- Fixed half of the joint that sets a drone's spray angle. Datum: pivot axis, along y; x runs aft along the boom, z up.
- Boom: 18 mm tube on the x axis, ending at x = 17. The joint must come off it, and be turned upright on it, by hand.
- Nozzle arm: a hub of 13.5 mm radius from y = -0.4 to -12, with square shoulders 14 mm from the pivot. An M5 bolt passes through the pivot, with its wing nut on the arm's side. A 1 mm rubber washer, 26 mm across, lies between the halves.
- Swing: 90° up and down from level, with a stop at each end.
- A collar on the boom meets this part when the boom is pushed in. Its M5 clamp bolt lies 9 mm behind its front face, 14 mm above the axis, with a 25 mm wide wing nut on the -y side.
- Load: about 1.3 N m round the pivot, from the jet, the nozzle's weight and its hose.
- Wet; 60 a year.

The angle is held by friction, so this half is a flat lap facing the nozzle arm's. Its face lies at y = 0.4. The halves are then 0.8 mm apart and squeeze the 1 mm washer by a fifth.

A square shoulder 14 mm from the pivot clears the arm's hub by 0.5 mm and meets the arm's shoulder after a quarter turn either way. A hexagon pocket holds the pivot bolt's head, so the wing nut needs only one hand.

The tube goes 25 mm into an 18.3 mm socket with a slit and two ears for an M5 bolt. With the boom pushed in, this bolt is only 18 mm from the collar's, too close for two 25 mm wing nuts side by side. The head's pocket is therefore on the -y side, and the nut stands on +y.

Lap, socket and pockets come out of one sintered PA12 piece, without tooling.

The part in CadQuery (millimetres):

```python
"""Elbow base."""

import math

import cadquery as cq

CLEAR = {3: 3.4, 4: 4.5, 5: 5.5}
PRINT_BOND = 0.3  # play of the boom tube and of the pivot bolt in their printed holes
LEAD_IN = 0.5
BOOM_DS = (26, 22, 18)
EAR_RISE, EAR_R, EAR_W, SLIT_W, HEAD_SEAT = 5, 8, 24, 2.5, 8.5  # the bolt runs close to the tube, so the ears hardly bend
ELBOW_R = 14
ELBOW_W = 24
ELBOW_L = 42
ELBOW_SEAT = 17
ELBOW_GAP = 0.8


def hexagon(across, at):
    """A hexagon across its flats, square to y, with a corner toward z."""
    return cq.Workplane("ZX", origin=at).polygon(6, across / math.cos(math.radians(30)))


def elbow_half():
    """A half lap round the pivot, with its socket toward x; the shoulders meet after a quarter turn up or down."""
    lap_w = (ELBOW_W - ELBOW_GAP) / 2
    lap = cq.Workplane("ZX", origin=(0, ELBOW_GAP / 2, 0)).circle(ELBOW_R - 0.5).extrude(lap_w)
    web = cq.Workplane("XY", origin=(0, ELBOW_GAP / 2, 0)).box(
        ELBOW_R, lap_w, 2 * ELBOW_R - 1, centered=(False, False, True)
    )
    shoulder = cq.Workplane("XY", origin=(ELBOW_R, 0, 0)).box(
        ELBOW_SEAT + 3 - ELBOW_R, ELBOW_W, 2 * ELBOW_R, centered=(False, True, True)
    )
    pivot = cq.Workplane("ZX").circle((5 + PRINT_BOND) / 2).extrude(ELBOW_W / 2, both=True)
    return lap.union(web).union(shoulder).cut(pivot)


def pinch_ears(body, x, d, slit):
    """Ears over a tube of diameter d, slit between two x, for an M5 bolt whose head is trapped on the -y side."""
    z = d / 2 + EAR_RISE
    ears = (
        cq.Workplane("ZX", origin=(x, 0, z))
        .circle(EAR_R)
        .extrude(EAR_W / 2, both=True)
        .union(cq.Workplane("XY", origin=(x, 0, 0)).box(2 * EAR_R, EAR_W, z, centered=(True, True, False)))
    )
    gap = cq.Workplane("XY", origin=(slit[0], 0, 0)).box(
        slit[1] - slit[0], SLIT_W, z + EAR_R, centered=(False, True, False)
    )
    bolt = cq.Workplane("ZX", origin=(x, 0, z)).circle(CLEAR[5] / 2).extrude(EAR_W / 2, both=True)
    head = hexagon(8.3, (x, -HEAD_SEAT, z)).extrude(-(EAR_W / 2 - HEAD_SEAT))
    return body.union(ears).cut(gap).cut(bolt).cut(head)


def socket(d, start, end, lead=LEAD_IN):
    """A bore along x from start to its mouth at end, with a lead-in at the mouth."""
    return (
        cq.Workplane("XY")
        .polyline([(start, 0), (start, d / 2), (end - lead, d / 2), (end, d / 2 + lead), (end, 0)])
        .close()
        .revolve(360, (0, 0, 0), (1, 0, 0))
    )


ELBOW_BOLT_X, PIVOT_SEAT = ELBOW_L - EAR_R - 1, 9

tube = cq.Workplane("YZ", origin=(ELBOW_SEAT, 0, 0)).circle((BOOM_DS[2] + 7) / 2).extrude(ELBOW_L - ELBOW_SEAT)
part = elbow_half().union(tube)
part = pinch_ears(part, ELBOW_BOLT_X, BOOM_DS[2], (ELBOW_SEAT + 3, ELBOW_L))  # its wing nut stands on the side away from the small collar's
part = part.cut(socket(BOOM_DS[2] + PRINT_BOND, ELBOW_SEAT, ELBOW_L))
part = part.cut(hexagon(8.3, (0, PIVOT_SEAT, 0)).extrude(ELBOW_W))

result = part
```
